When a robot's elbow folds too far, a rubber-sleeved post on the elbow casing meets an iron wall on the lower arm. This is the post inside the sleeve. Heights are from the casing's machined seat.

- The casing offers a solid iron boss, 82 mm in diameter and 72 mm deep, to be bored to suit.
- The wall faces the post's side from 40 mm height upward. At the controller's limit it stands 39 mm from the post's axis.
- A urethane sleeve, 70 mm outside and 68 mm long, is stretched over the post.
- The drive's peak torque with the arm's weight pushes with about 140 kN, centred 54 mm up.
- The post must survive that without bending, and must not work loose.
- There is no access from behind the boss.
- Yearly need: 60.

Bending at the seat decides the diameter. With 50 mm, 140,000 N × 54 mm / 12,270 mm³ gives 616 MPa. Quenched and tempered 42CrMo4 yields at about 650 MPa in this size, so it holds, but with little margin, which I accept for a stop that should rarely be hit.

A 50 mm post also leaves the boss 16 mm of iron all round and the sleeve about 10 mm of urethane.

Nothing can be fastened from behind, so the post is pressed in: 50.04 mm into a 50 mm bore, 60 mm deep, which leaves 12 mm of floor to press against. It stands 68 mm out and backs the sleeve over its whole length.

The post is a cylinder with chamfered ends and one flat, its vent. The bore is blind, so a fully round post shuts in 60 mm of air under it: with 1 mm still to go the air stands at nearly 60 bar and pushes back with about 11 kN, and more from there on. The flat is 0.5 mm deep and 10 mm wide, and runs along the whole 60 mm that is pressed in, so the air gets out at the chamfer round the bore's mouth. It takes about 6% of the press fit's area. The fitter sets it a quarter turn from the side that meets the wall, where bending hardly loads it.

The post is turned, milled for the flat and then ground, because the press fit depends on a few hundredths.

The model, in build123d:

```python
"""Elbow post."""

from math import atan2, cos, tan
from build123d import *

LEAD_IN = 1
TIGHT = 0.04
BUFFER = (70, 68)
ELBOW_POST = (50, 60)
VENT = 0.5  # depth of the flat that lets the air out of the blind bore


def flat(points, plane=Plane.XY, inset=0):
    """A sketch through corners (u, v, radius), drawn inset from them."""
    spots = [Vector(p[0], p[1]) for p in points]
    if sum(a.cross(b).Z for a, b in zip(spots, spots[1:] + spots[:1])) < 0:
        spots, points = spots[::-1], points[::-1]
    rim = []
    for before, here, after, point in zip(spots[-1:] + spots, spots, spots[1:] + spots[:1], points):
        a, b = (here - before).normalized(), (after - here).normalized()
        turn = atan2(a.cross(b).Z, a.dot(b))
        inward = Vector(-(a + b).Y, (a + b).X).normalized()
        here += inward * (inset / cos(turn / 2))
        convex = 1 if turn > 0 else -1
        r = max(point[2] - inset * convex, 3) if point[2:] and point[2] else 0
        leg = r * tan(abs(turn) / 2)
        rim.append((here - a * leg, here + inward * (convex * r * (1 / cos(turn / 2) - 1)), here + b * leg))
    with BuildSketch(plane) as sketch:
        with BuildLine():
            for (start, middle, end), following in zip(rim, rim[1:] + rim[:1]):
                if (end - start).length > 1e-6:
                    ThreePointArc(start, middle, end)
                if (following[0] - end).length > 1e-6:
                    Line(end, following[0])
        make_face()
    return sketch.sketch


def half_section(start, outside, inside=(), edge=LEAD_IN):
    """Half the section of a turned piece from steps (diameter, up to z), with its outer corners chamfered."""
    def steps(rows):
        return [(d / 2, z) for (d, end), begin in zip(rows, [start] + [row[1] for row in rows]) for z in (begin, end)]
    points = [Vector(p) for p in steps(outside) + steps(inside or [(0, outside[-1][1])])[::-1]]
    rim = []
    for before, here, after in zip(points[-1:] + points, points, points[1:] + points[:1]):
        a, b = here - before, after - here
        size = min(edge, 0.3 * a.length, 0.3 * b.length)
        rim += [here - a.normalized() * size, here + b.normalized() * size] if here.X and size > 0.25 and a.cross(b).Z > 0 else [here]
    return flat([(p.X, p.Y) for p in rim], Plane.XZ)


def turned(start, outside, inside=(), edge=LEAD_IN):
    with BuildPart() as blank:
        revolve(half_section(start, outside, inside, edge), Axis.Z)
    return blank.part


def stop_post(d, depth, height):
    """Pressed to the floor of its hole; z = 0 is the face that it stands on."""
    return turned(-depth, [(d + TIGHT, height)])


def make_elbow_post():
    """The wall meets it at -x; the vent lies at +y, along the pressed length."""
    d, depth = ELBOW_POST
    with BuildPart() as post:
        add(stop_post(d, depth, BUFFER[1]))
        with Locations((0, (d + TIGHT) / 2 - VENT, 0)):
            Box(d, d, depth + 1, align=(Align.CENTER, Align.MIN, Align.MAX), mode=Mode.SUBTRACT)
    return post.part


result = make_elbow_post()
```
